- Takes the output shaft's rotation to a position sensor; it must never slip on the shaft.
- Datum: the shaft's lower end face, measured downward unless stated.
- Socket in the shaft, going up: 2.0 mm round for 2.4 mm, then with one flat 0.65 mm from the axis, to a depth of 4.8 mm. The shaft is glass-filled nylon.
- Mate: 30-tooth wheel, module 0.3, 20°, shift −0.35, from 1.0 to 2.4 below, axis 6.0 mm away. Ratio 3:1.
- Another gear lies 2.8 mm below.
- Shaft and pinion are lowered together through a 5.0 mm bearing bore, and must find the mate's teeth unseen.
- Torque is negligible; 83 rpm, six turns.
- 30,000 a year.

Ten teeth at module 0.3 suit the 3:1 ratio and 6.0 mm centres. They are shifted out by 0.35 modules against undercut, and at 3.76 mm across they pass the 5.0 mm bearing.

The torque is tiny, but a slip would shift the whole travel. The shank is therefore a key as well as a press fit: 2.06 mm in a 2.0 mm socket, with a flat that meets the socket's own. It is 4.5 mm long, so it reaches well past the round mouth and stops short of the socket's end. Acetal gives enough to be pressed in without splitting the shaft.

The toothed part is 2.4 mm long and ends 0.4 mm above the gear below. Its lower tooth ends are bevelled by 0.5 mm, so turning the shaft a little lets them drop into mesh. The mould parts at the shoulder between teeth and shank.

CAD program (build123d, mm):

```python
"""Feedback pinion. Acetal: its flatted shank is pressed into the output shaft up to the teeth, whose ends are bevelled to find the mate's.

The origin lies on the axis in the lower end of the teeth, 2.4 below the shaft's end face; Z points up into the shaft.
"""

from collections import namedtuple
from math import acos, cos, hypot, radians, sin, tan, pi
from build123d import *

SMALL_LEAD_IN = 0.2
PRESS = 0.03
TAB_SPAN = 58.4
Stage = namedtuple("Stage", "module pinion wheel angle shift thinning room")
IDLER_STAGE = Stage(0.3, 10, 30, 20, 0.35, 0.05, 0.25)
TIP_TRIM = 0.08  # modules off each pinion's tip
IDLER_ANGLE = -52


def polar(r, degrees):
    return Vector(r * cos(radians(degrees)), r * sin(radians(degrees)))


DECK_UNDER = 20.6
OUTPUT_FOOT = DECK_UNDER - 0.2
KEY_D, KEY_FLAT, KEY_L = 2, 0.65, 4.5  # shank of the feedback pinion
FEEDBACK_PINION_FOOT, TOOTH_LEAD_IN = 18, 0.5


def tip_radius(stage, pinion):
    return stage.module * (stage.pinion / 2 + 1 + stage.shift - TIP_TRIM if pinion else stage.wheel / 2 + 1 - stage.shift)


def teeth(stage, pinion, toward, z):
    """The outline of a stage's pinion or wheel at height z: a pinion turns a tooth toward its mate, a wheel a gap."""
    m, count, shift = (stage.module, stage.pinion, stage.shift) if pinion else (stage.module, stage.wheel, -stage.shift)
    alpha, pitch, step = radians(stage.angle), m * count / 2, 360 / count
    depth = (1 if pinion else 1 - TIP_TRIM) - shift  # how far the mate's tips reach under the pitch circle, in modules
    base, tip, root = pitch * cos(alpha), tip_radius(stage, pinion), pitch - m * (depth + stage.room)
    foot = hypot(base, max(pitch * sin(alpha) - m * depth / sin(alpha), 0))  # the involute ends here, and a full round joins the flanks
    thickness = m * (pi / 2 + 2 * shift * tan(alpha) - stage.thinning)

    def point(r, middle, side):
        roll = acos(min(base / r, 1))
        half = thickness / (2 * pitch) + tan(alpha) - alpha - tan(roll) + roll
        return polar(r, middle + side * half * 180 / pi)

    edges = []
    for k in range(count):
        a = toward + step * (k if pinion else k + 0.5)
        for side in (-1, 1):
            edges.append(Edge.make_three_point_arc(*(point(r, a, side) for r in (foot, foot + 0.4 * (tip - foot), tip))))
        edges.append(Edge.make_three_point_arc(point(tip, a, -1), polar(tip, a), point(tip, a, 1)))
        edges.append(Edge.make_three_point_arc(point(foot, a, 1), polar(root, a + step / 2), point(foot, a + step, -1)))
    outline = Face(Wire(edges))
    return Pos(0, 0, z) * (outline if outline.normal_at().Z > 0 else -outline)


def half_section(points):
    """A face through (radius, z) points, to be revolved about Z."""
    return Face(Wire.make_polygon([(r, 0, z) for r, z in points]))


def level(z):
    return Plane.XY.offset(z)


STAND = Pos(0, 0, TAB_SPAN / 2) * Rot(90, 0, 0)


def place(at=Vector(), z=0):
    return STAND * Pos(at.X, at.Y, z)


def point(at, z):
    return list(place(at, z).position)


width, tip = OUTPUT_FOOT - FEEDBACK_PINION_FOOT, tip_radius(IDLER_STAGE, True)
with BuildPart() as pinion:
    extrude(teeth(IDLER_STAGE, True, IDLER_ANGLE, 0), amount=width)
    revolve(half_section([(tip - TOOTH_LEAD_IN, 0), (tip + TOOTH_LEAD_IN, 0), (tip + TOOTH_LEAD_IN, 2 * TOOTH_LEAD_IN)]), Axis.Z, mode=Mode.SUBTRACT)
    with BuildSketch(level(width)):
        Circle((KEY_D + 2 * PRESS) / 2)
        split(bisect_by=Plane.YZ.offset(KEY_FLAT), keep=Keep.BOTTOM)
    extrude(amount=KEY_L)
    chamfer(pinion.edges().group_by(Axis.Z)[-1], SMALL_LEAD_IN)

result = pinion.part
```
